We need the top, left wall and rear of a server power supply's case. Millimetres: x from the panel's face (rear −198), y from the left (right 86), z from the underside; top at 39.

The base has floor, panel and right wall. Its left rim, inside your wall, has 7.6 mm slots at x −33, −83, −133, −183, open from z 0.8 to 2.25. M3 screws: top −6/31, left x −22.5, right x −45 and −175 (all z 32), rear y 6.5, z 11. The fan fills everything ahead of x −29.3 beyond y 42.

A 1 mm latch strip lies inside the left wall at z 19, with 4.9 mm holes at x −52 and −68. Its catches come out at z 11 and 27, x −13.5 to −4. The strip, 12 mm wide, runs on forward past the panel.

Your front edge laps the panel beside the mains inlet, whose flange covers y 8 to 32, z 3.5 to 34.5. The floor's front lip ends at z 3.3; the panel's top flange, the shelf, begins at y 9.

Earthing arches, 15×5.5, rise at x −38.5, y 18.5 and 29.5. A 9 mm bay key at y 16 reaches x −193.5. Air, 4.1 l/s, enters at the rear above a board topping out at z 5.6. Yearly: 200,000; no plating.

One progressive-die pressing in 0.8 mm galvanised steel gives all three walls and needs no finish.

Four 7 mm tabs turn in from the left wall's lower edge and slide into the rim's slots, so that long edge needs only one screw. On the right, a skirt goes inside the base's wall and carries two tapped collars. The top, left and rear screw holes are countersunk, which leaves nothing standing out in the bay.

The latch is held by two collars drawn from the wall itself, 4.8 mm outside, flared to 5.4 mm over the strip. That saves loose rivets. Two 10.5 x 3 mm slots pass the catches.

The rear has 60 square holes of 4.5 mm at 5.5 mm pitch, about 1,200 mm², so 4.1 l/s passes at 3.4 m/s. The grille stops at z 7, clear of the board. The roof has 17 x 7 mm windows for the arches and a notch 10 mm wide and 5 mm deep for the key.

The model, in CadQuery:

```python
"""Cover."""

import cadquery as cq
import math

LENGTH, WIDTH, HEIGHT = 198, 86, 39
T, R = 0.8, 0.8  # sheet, inner bend radius
B = R + T  # room that a bend takes
LAP = 0.05  # play between lapped sheets
REAR, NOSE = -LENGTH, LAP + T  # rear face; face of the lips that lap the panel
MID = 19  # height of latch and inlet
LIP_H = 3.3
HOOKS_X = [-33, -83, -133, -183]
HOOK_W = 7
HOOK_REACH = 3.3
WALL_Z, WALL_STEP_X = T + LAP + B, -10  # the latch wall's lower edge, and where it steps down to the front corner
REAR_SCREW = (6.5, 11)
KEY_Y, KEY_W, KEY_DEPTH = 11, 10, 5
SEAM_Y = 9  # where the cover's front flange meets the shelf
SKIRT_Z = 28.3  # lower edge of the flanges that take screws
SCREW_Z = 32
TOP_SCREW, NEAR_SCREW_X = (-6, 31), -22.5
FAR_SCREWS_X = [-45, -175]
M3 = 3
COLLAR_H = 1
SINK_D, SINK_HOLE, SINK_ANGLE = 5.7, 3.7, 120  # countersinks
GAUGE_D = 2.8
NEAR_GAUGE = (-192, 20)
VENT, VENT_PITCH, VENT_COUNT, VENT_AT, GRILLE_Z = 4.5, 5.5, (12, 5), (48, 22), 7  # rear grille
FAN = 40
FAN_DEPTH = 28
FAN_Y = 62.5
FAN_PLAY = 0.5
FAN_NEAR = FAN_Y - FAN / 2 - FAN_PLAY
FAN_BACK = -T - FAN_DEPTH - FAN_PLAY
INLET_Y = 20
INLET_FLANGE = (31, 24, 4)
STRIP_W = 12
STRIP_T = 1
RIVETS_X = [-68, -52]
RIVET_D, RIVET_HEAD, RIVET_HEAD_H = 4, 5.4, 0.25  # collars of the wall, flared over the strip
CATCH_X = -4
CATCH_L = 9.5
CATCH_PLAY = 0.5
SLOT_W = 3  # passes the catch's bend
FINGERS_Y = [18.5, 29.5]
WINDOW_X = -38.5
WINDOW_L = 17
WINDOW_W = 7


def box(x0, y0, x1, y1):
    return [(x0, y0), (x1, y0), (x1, y1), (x0, y1)]


def sheet(plane, origin, points):
    """A flat piece of sheet, drawn on the plane and thickened along its normal."""
    return cq.Workplane(plane, origin=origin).polyline(points).close().extrude(T)


def bend(start, end, outside):
    """A right-angle bend about the line from start to end."""
    axis = cq.Vector(*end) - cq.Vector(*start)
    inner, outer = R * math.sqrt(0.5), B * math.sqrt(0.5)
    return (
        cq.Workplane(cq.Plane(origin=start, xDir=outside, normal=axis))
        .moveTo(inner, -inner)
        .threePointArc((R, 0), (inner, inner))
        .lineTo(outer, outer)
        .threePointArc((B, 0), (outer, -outer))
        .close()
        .extrude(axis.Length)
    )


def collars(body, plane, origin, places, d, h):
    """Extruded holes that rise from the sheet's face at each place."""
    rims = cq.Workplane(plane, origin=origin).pushPoints(places).circle((d + T) / 2).extrude(h)
    bores = cq.Workplane(plane, origin=origin).pushPoints(places).circle(d / 2).extrude(h, both=True)
    return body.union(rims).cut(bores)


def countersink(body, plane, origin, place):
    return (
        body.copyWorkplane(cq.Workplane(plane, origin=origin))
        .pushPoints([place])
        .cskHole(SINK_HOLE, SINK_D, SINK_ANGLE, T)
    )


top, skirt, front = HEIGHT - B, WIDTH - T - LAP, NOSE - B
flange = INLET_Y - INLET_FLANGE[1] / 2 - 0.2
over_inlet = MID + INLET_FLANGE[0] / 2 + 0.2
gate = (MID - STRIP_W / 2 - 0.5, MID + STRIP_W / 2 + 0.5)
key_far = KEY_Y + KEY_W

# top, notched for the key and the fan
cover = sheet("XY", (0, 0, HEIGHT - T), [
    (REAR + B, B), (front, B), (front, FAN_NEAR), (FAN_BACK, FAN_NEAR), (FAN_BACK, skirt - B),
    (REAR + B, skirt - B), (REAR + B, key_far), (REAR + KEY_DEPTH, key_far),
    (REAR + KEY_DEPTH, KEY_Y), (REAR, KEY_Y), (REAR, 2 * B), (REAR + B, 2 * B),
])
windows = (
    cq.Workplane("XY", origin=(0, 0, HEIGHT - T))
    .pushPoints([(WINDOW_X, y) for y in FINGERS_Y])
    .rect(WINDOW_L, WINDOW_W)
    .extrude(T)
    .edges("|Z")
    .fillet(0.5)
)
cover = cover.cut(windows)

# latch wall
latch_wall = (
    cq.Workplane("XZ", origin=(0, T, 0))
    .polyline([
        (REAR + B, WALL_Z), (WALL_STEP_X - 2, WALL_Z), (WALL_STEP_X, 0.3), (front, 0.3),
        (front, gate[0] + T), (NOSE - 0.5, gate[0] + T), (NOSE - 0.5, gate[1] - T), (front, gate[1] - T),
        (front, top), (REAR + B, top),
    ])
    .close()
    .moveTo(*NEAR_GAUGE)
    .circle(GAUGE_D / 2)
    .extrude(T)
)
catch_slots = (
    cq.Workplane("XZ", origin=(CATCH_X - CATCH_L / 2, T, MID))
    .rarray(1, STRIP_W + SLOT_W - 0.2, 1, 2)
    .rect(CATCH_L + 2 * CATCH_PLAY, SLOT_W)
    .extrude(T)
    .edges("|Y")
    .fillet(0.4)
)
cover = cover.union(latch_wall.cut(catch_slots))

# its tabs
tabs = (
    cq.Workplane("XY", origin=(0, 0, WALL_Z - B))
    .pushPoints([(x, (B + HOOK_REACH) / 2) for x in HOOKS_X])
    .rect(HOOK_W, HOOK_REACH - B)
    .extrude(T)
)
cover = cover.union(tabs)

# front flanges, under and over the latch
cover = cover.union(sheet("YZ", (LAP, 0, 0), [
    (B, B), (B + LIP_H - 1.4, LIP_H + 0.2), (flange, LIP_H + 0.2), (flange, gate[0]), (B, gate[0]),
]))
cover = cover.union(sheet("YZ", (LAP, 0, 0), [
    (B, gate[1]), (flange, gate[1]), (flange, over_inlet), (SEAM_Y - 0.2, over_inlet), (SEAM_Y - 0.2, HEIGHT - T),
    (2 * B, HEIGHT - T), (2 * B, top), (B, top),
]))

# rear flange and grille
cover = cover.union(sheet("YZ", (REAR, 0, 0), box(B, WALL_Z, KEY_Y, top)))
grille = sheet("YZ", (REAR, 0, 0), [
    (KEY_Y + 0.3, GRILLE_Z), (skirt - 0.3, GRILLE_Z), (skirt - 0.3, top - 1), (skirt - B, top - 1), (skirt - B, top),
    (key_far, top), (key_far, top - 1), (KEY_Y + 0.3, top - 1),
])
vents = (
    cq.Workplane("YZ", origin=(REAR, *VENT_AT))
    .rarray(VENT_PITCH, VENT_PITCH, *VENT_COUNT)
    .rect(VENT, VENT)
    .extrude(T)
    .edges("|X")
    .fillet(0.5)
)
cover = cover.union(grille.cut(vents))

# skirt inside the far wall
cover = cover.union(sheet("XZ", (0, skirt, 0), box(REAR + B, SKIRT_Z, FAN_BACK, top)))

cover = cover.union(bend((REAR + B, B, top), (front, B, top), (0, -1, 1)))
cover = cover.union(bend((REAR + B, skirt - B, top), (FAN_BACK, skirt - B, top), (0, 1, 1)))
cover = cover.union(bend((REAR + B, key_far, top), (REAR + B, skirt - B, top), (-1, 0, 1)))
cover = cover.union(bend((REAR + B, B, WALL_Z), (REAR + B, B, top), (-1, -1, 0)))
for x in HOOKS_X:
    cover = cover.union(bend((x - HOOK_W / 2, B, WALL_Z), (x + HOOK_W / 2, B, WALL_Z), (0, -1, -1)))
for z0, z1 in ((B, gate[0]), (gate[1], top)):
    cover = cover.union(bend((front, B, z0), (front, B, z1), (1, -1, 0)))

cover = collars(cover, "XZ", (0, skirt - T, 0), [(x, SCREW_Z) for x in FAR_SCREWS_X], M3, COLLAR_H)
cover = countersink(cover, "XY", (0, 0, HEIGHT), TOP_SCREW)
cover = countersink(cover, "XZ", (0, 0, 0), (NEAR_SCREW_X, SCREW_Z))
cover = countersink(cover, "ZY", (REAR, 0, 0), REAR_SCREW[::-1])

rivets = [(MID, x) for x in RIVETS_X]
cover = collars(cover, "ZX", (0, T, 0), rivets, RIVET_D, STRIP_T)
rivet_heads = (
    cq.Workplane("ZX", origin=(0, T + STRIP_T, 0))
    .pushPoints(rivets)
    .circle(RIVET_HEAD / 2)
    .circle(RIVET_D / 2)
    .extrude(RIVET_HEAD_H)
)
cover = cover.union(rivet_heads)

result = cover
```
